Each blade guard of a stone saw needs a small manifold that feeds cooling water to both faces of the blade.

- It sits on the vertical end wall, of 3 mm steel, of a guard that is 110 wide. Two M6 threads behind the wall stand 50 apart, level, about the wall's middle. They are the datum.
- Supply from above: a valve with a G1/2 stud, 12 long, at the middle.
- Outlets: two jointed nozzle hoses with G1/4 studs, 13 long. Their joints are 21 in diameter and must run down past the outsides of the guard.
- Flow 27 l/min at 3 bar, split evenly.
- Constant water with stone dust; the hoses get pulled about by hand.
- 120 a year.

Constant water and three pipe threads suggest brass: it doesn't rust and taps cleanly. I saw a piece 130 long from 30 x 50 bar.

The length puts each outlet 10 mm beyond the guard's side, so the first hose joint starts clear of it. One 11.8 mm bore runs end to end, 17 mm above the fixing screws. Each half carries 13.5 l/min at about 2 m/s. Both ends are tapped G1/4, 16 deep, which is 3 mm more than the studs need.

The G1/2 thread enters from the top at the middle, so both ways are equally long. Its core goes 20 mm down and breaks into the cross bore. At this thread the 30 mm depth leaves walls of 4.5 mm, ample for 3 bar.

Two 6.6 mm holes pass straight through, 50 apart and 11 mm above the bottom. Nearly 8 mm of brass parts them from the water. The block is painted with the guard.

The model, in build123d:

```python
"""Water block.

x = 0 lies on the guard's wall, y = 0 is midway between the two fixing screws, and z = 0 is the underside, 11 below them.
"""

from functools import cache
from itertools import product as combinations
from build123d import *

UP, DOWN, RIGHT, LEFT, BACK, FRONT = (0, 0, 1), (0, 0, -1), (1, 0, 0), (-1, 0, 0), (0, 1, 0), (0, -1, 0)
CUT = Mode.SUBTRACT


def both(offset, centre=0):
    return centre - offset, centre + offset


def grid(*axes):
    """Every point from these coordinates; each is one number or several."""
    return list(combinations(*(a if isinstance(a, (list, tuple)) else [a] for a in axes)))


CLEAR = {3: 3.4, 4: 4.5, 5: 5.5, 6: 6.6, 8: 9, 10: 11, 12: 13.5, 16: 17.5}
WATER_BLOCK = (30, 130, 50)
WATER_BORE = 28
NOZZLE_THREAD = (13.157, 1.337)
PIPE_THREAD = (20.955, 1.814)
PIPE_CORE = 19
PIPE_DEPTH = 16
WATER_BLOCK_HOLES, PORT_DEPTH = grid(WATER_BLOCK[0], both(25), 11), 16


def facing(way, points):
    """Places at these points whose z looks along way."""
    turn = {UP: (0, 0, 0), DOWN: (180, 0, 0), RIGHT: (0, 90, 0), LEFT: (0, -90, 0), BACK: (-90, 0, 0), FRONT: (90, 0, 0)}[way]
    return [Location(tuple(p), turn) for p in points]


def block(x, y, z, mode=Mode.ADD):
    with Locations((min(x), min(y), min(z))):
        Box(abs(x[1] - x[0]), abs(y[1] - y[0]), abs(z[1] - z[0]), align=Align.MIN, mode=mode)


def holes(diameter, depth, points, way=UP):
    """Holes in a face that looks along way."""
    with Locations(*facing(way, points)):
        Cylinder(diameter / 2, depth, align=(Align.CENTER, Align.CENTER, Align.MAX), mode=CUT)


WATER_PORTS = [
    ((WATER_BLOCK[0] / 2, y, WATER_BORE), way) for y, way in zip(both(WATER_BLOCK[1] / 2), (FRONT, BACK))
] + [((WATER_BLOCK[0] / 2, 0, WATER_BLOCK[2]), UP)]
WATER_WAY = 11.8


@cache
def make_water_block():
    with BuildPart() as part:
        depth, length, height = WATER_BLOCK
        block((0, depth), both(length / 2), (0, height))
        holes(WATER_WAY, length, [WATER_PORTS[1][0]], BACK)
        for spot, way in WATER_PORTS[:2]:
            holes(NOZZLE_THREAD[0], PORT_DEPTH, [spot], way)
        holes(PIPE_THREAD[0], PIPE_DEPTH, [WATER_PORTS[2][0]])
        holes(PIPE_CORE, PIPE_DEPTH + 4, [WATER_PORTS[2][0]])
        holes(CLEAR[6], depth, WATER_BLOCK_HOLES, RIGHT)
    return part.part


result = make_water_block()
```
